Front shell of an egg-shaped toy controller for a child's hand; 200,000 a year. Datum: the seam plane z 0, x across, y toward the tip.

The back shell's rim is the egg's outline: 56 mm long, y −25.5 to 30.5, and 41 mm at its widest. Its locating ribs rise to z 1.2, with their outer faces 1.45 mm inside that outline. Two 1.7 mm screws enter from behind at (−9.8, 15.0) and (10.8, −13.3), tips at z 4. They clamp a circuit board whose top is at z −2.

Three keys pass through, loaded from inside. One is 6.1 × 10 mm at (0, 13.5). Two arrows, about 11 × 7.5 mm, are centred at (±8.4, 1.7) and point outward. Their flanges, 0.8 mm wider all round, have their tops at z 9 and may lift 0.4 mm.

A 3 mm lamp at (0, 22.1) must show. A 4 mm emitter leaves at the tip, on the seam. A 2.6 × 2 mm lever slides ±1.5 mm along the left seam at y −10.

It may be squeezed with 50 N.

A domed shell resists squeezing by its shape, so 1.25 mm of ABS is a sensible wall, and it leaves 0.2 mm beside the back shell's ribs.

The keys need guiding well below the curved skin. Each opening therefore continues inward as a sleeve with a wall of about 1.1 mm, ending at z 9.4. The key's flange meets that end after 0.4 mm of lift, so keys can't fall out. Clearance round each key is about 0.15 mm, and the openings taper with the keys.

Two 3.5 mm posts reach down to z −2 and hold the board against the back shell. Their pilot holes taper from about 1.4 to 1.2 mm and run past the screw tips. The roots of posts and sleeves are rounded by 0.6 mm, where a squeeze or a screw would start a crack.

Emitter and lever leave through notches in the rim, half in each shell. A groove 0.35 mm deep along the seam hides small mismatches. All features draw along z, so a two-plate mould needs no slides.

CAD program (build123d, mm):

```python
"""Egg front."""

import math
from functools import cache
from build123d import *

DRAFT = 0.7
SLOPE = math.tan(math.radians(DRAFT))
SCREW_PILOT = 1.35
BOSS_D = 3.6
CORNER_R = 0.6
EGG_R, EGG_FOOT, EGG_TIP, EGG_TAPER, EGG_WALL = 20.5, 25.5, 30.5, 0.09, 1.25
SEAM_GROOVE = (0.6, 0.35)  # width and depth
FORWARD_Y, FORWARD_SIZE = 13.5, (5.9, 9.8)
ARROW_X, ARROW_Y, ARROW_TAIL, ARROW_NECK, ARROW_TIP, ARROW_SHAFT, ARROW_HEAD = 7.5, 1.7, 4.4, 1.8, 6.2, 5.6, 7.2
KEY_SPOTS = {"forward": Pos(0, FORWARD_Y), "right": Pos(ARROW_X, ARROW_Y), "left": Pos(-ARROW_X, ARROW_Y) * Rot(0, 0, 180)}
KEY_PLAY = 0.15
KEY_SEAT = 9.0
KEY_FLOAT = 0.4
KEY_GUIDE = 1.2
LAMP_Y = 22.1
LAMP_D = 3.0
EMITTER_D = 4.0
LEVER_Y = -10.0
LEVER_NUB = (2.6, 2.0)
LEVER_STEP = 1.5
EGG_BOARD_Z = -3.0
EGG_BOARD_T = 1.0
EGG_BOARD_TOP = EGG_BOARD_Z + EGG_BOARD_T
EGG_SCREWS = [(-9.8, 15.0), (10.8, -13.3)]


def post(x, y, start, end, d, draft=DRAFT):
    """An upright cone of diameter d at start, which widens toward end by its draft."""
    return Solid.make_cone(d / 2, d / 2 + abs(end - start) * math.tan(math.radians(draft)), abs(end - start), Plane((x, y, start), z_dir=(0, 0, end - start)))


def egg_curve(inset=0.0):
    """The egg's profile at +X, drawn in by inset."""
    points = []
    for t in (math.pi * k / 16 for k in range(17)):
        r = (EGG_R * (1 - EGG_TAPER ** 2 / 2) - inset) * math.sin(t) * (1 + EGG_TAPER * math.cos(t))
        points.append(Vector(round(r, 6), (EGG_TIP - EGG_FOOT) / 2 - ((EGG_TIP + EGG_FOOT) / 2 - inset) * math.cos(t)))
    return Edge.make_spline(points, [Vector(1, 0, 0), Vector(-1, 0, 0)], scale=False)


@cache
def egg_body(inset=0.0, side=1, angle=360.0):
    """The egg as a solid; a smaller angle leaves the part on that side of the seam."""
    curve = egg_curve(inset)
    profile = Face(Wire([curve, Edge.make_line(curve @ 1, curve @ 0)])).rotate(Axis.Y, side * (angle - 180) / 2)
    return Solid.revolve(profile, angle, Axis((0, 0, 0), (0, -side, 0)))


def on_seam(y, inset=0.0, side=-1):
    """A place on the seam, on the egg's right (side 1) or left: X outward, Y along the seam."""
    curve = egg_curve(inset)
    point = Vector(curve.intersect(Plane.XZ.offset(-y)).vertices()[0])
    outward = curve.tangent_at(point).cross(Vector(0, 0, 1))
    return Plane((side * point.X, y, 0), x_dir=(side * outward.X, outward.Y, 0), z_dir=(0, 0, 1)).location


def seam_openings(grow=0.0):
    """The notches in both shells for the emitter and the channel lever."""
    with BuildPart() as openings:
        with Locations(on_seam(LEVER_Y)):
            Box(5, LEVER_NUB[0] + 2 * LEVER_STEP + 0.5 + 2 * grow, LEVER_NUB[1] + 0.3 + 2 * grow)
        with Locations((0, EGG_TIP, 0)):
            Cylinder(EMITTER_D / 2 + 0.08 + grow, 6, rotation=(90, 0, 0))
    return openings.part


def seam_groove():
    """The shadow groove that runs round the seam, half in each shell."""
    with BuildPart() as groove:
        Box(3 * EGG_R, 3 * EGG_TIP, SEAM_GROOVE[0])
        curve = egg_curve(SEAM_GROOVE[1])
        extrude(Face(Wire([curve, curve.mirror(Plane.YZ)])), amount=1, both=True, mode=Mode.SUBTRACT)
    return groove.part


def key_outline(arrow, grow=0.0, blunt=0.0):
    """A key's outline, grown all round; blunt rounds the corners of an arrow's head."""
    with BuildSketch() as outline:
        if arrow:
            side = [(-ARROW_TAIL, ARROW_SHAFT / 2), (ARROW_NECK - 0.9, ARROW_SHAFT / 2), (ARROW_NECK, ARROW_HEAD / 2)]
            Polygon(*[(x, -y) for x, y in side], (ARROW_TIP, 0), *reversed(side), align=None)
            offset(amount=grow, kind=Kind.INTERSECTION)
            if blunt:
                fillet(outline.vertices().sort_by(Axis.X)[2:], blunt)
            fillet(outline.vertices().sort_by(Axis.X)[:2], max(1.3 + grow, 0.3))
        else:
            RectangleRounded(FORWARD_SIZE[0] + 2 * grow, FORWARD_SIZE[1] + 2 * grow, 1.8 + grow)
    return outline.face()


def key_prism(arrow, grow, start=KEY_SEAT, narrowing=1, blunt=0.0):
    """A key's outline, raised through the shell with draft."""
    rise = EGG_R + 2 - start
    return Solid.make_loft([Pos(0, 0, z) * key_outline(arrow, g, blunt).outer_wire() for z, g in ((start, grow), (start + rise, grow - narrowing * rise * SLOPE))], ruled=True)


with BuildPart() as fittings:
    add([at * key_prism(name != "forward", KEY_PLAY + KEY_GUIDE, KEY_SEAT + KEY_FLOAT, -1, KEY_GUIDE) for name, at in KEY_SPOTS.items()])
    add([post(x, y, EGG_BOARD_TOP, EGG_R, BOSS_D - 0.1) for x, y in EGG_SCREWS])
    add(egg_body(EGG_WALL / 2), mode=Mode.INTERSECT)
with BuildPart() as front:
    add(egg_body(0, 1, 180))
    add(egg_body(EGG_WALL), mode=Mode.SUBTRACT)
    add(fittings.part)
    inside = front.faces().filter_by(GeomType.REVOLUTION).sort_by(SortBy.AREA)[0]
    fillet([edge for root in inside.inner_wires() for edge in root.edges()], CORNER_R)  # the roots of the keys' guides and of the posts
    add([at * key_prism(name != "forward", KEY_PLAY + 0.11) for name, at in KEY_SPOTS.items()], mode=Mode.SUBTRACT)
    add([post(x, y, EGG_BOARD_TOP + 9, EGG_BOARD_Z, SCREW_PILOT - 0.12, 0.5) for x, y in EGG_SCREWS] + [post(0, LAMP_Y, EGG_R, 0, LAMP_D)], mode=Mode.SUBTRACT)
    add([seam_openings(), seam_groove()], mode=Mode.SUBTRACT)

result = front.part
```
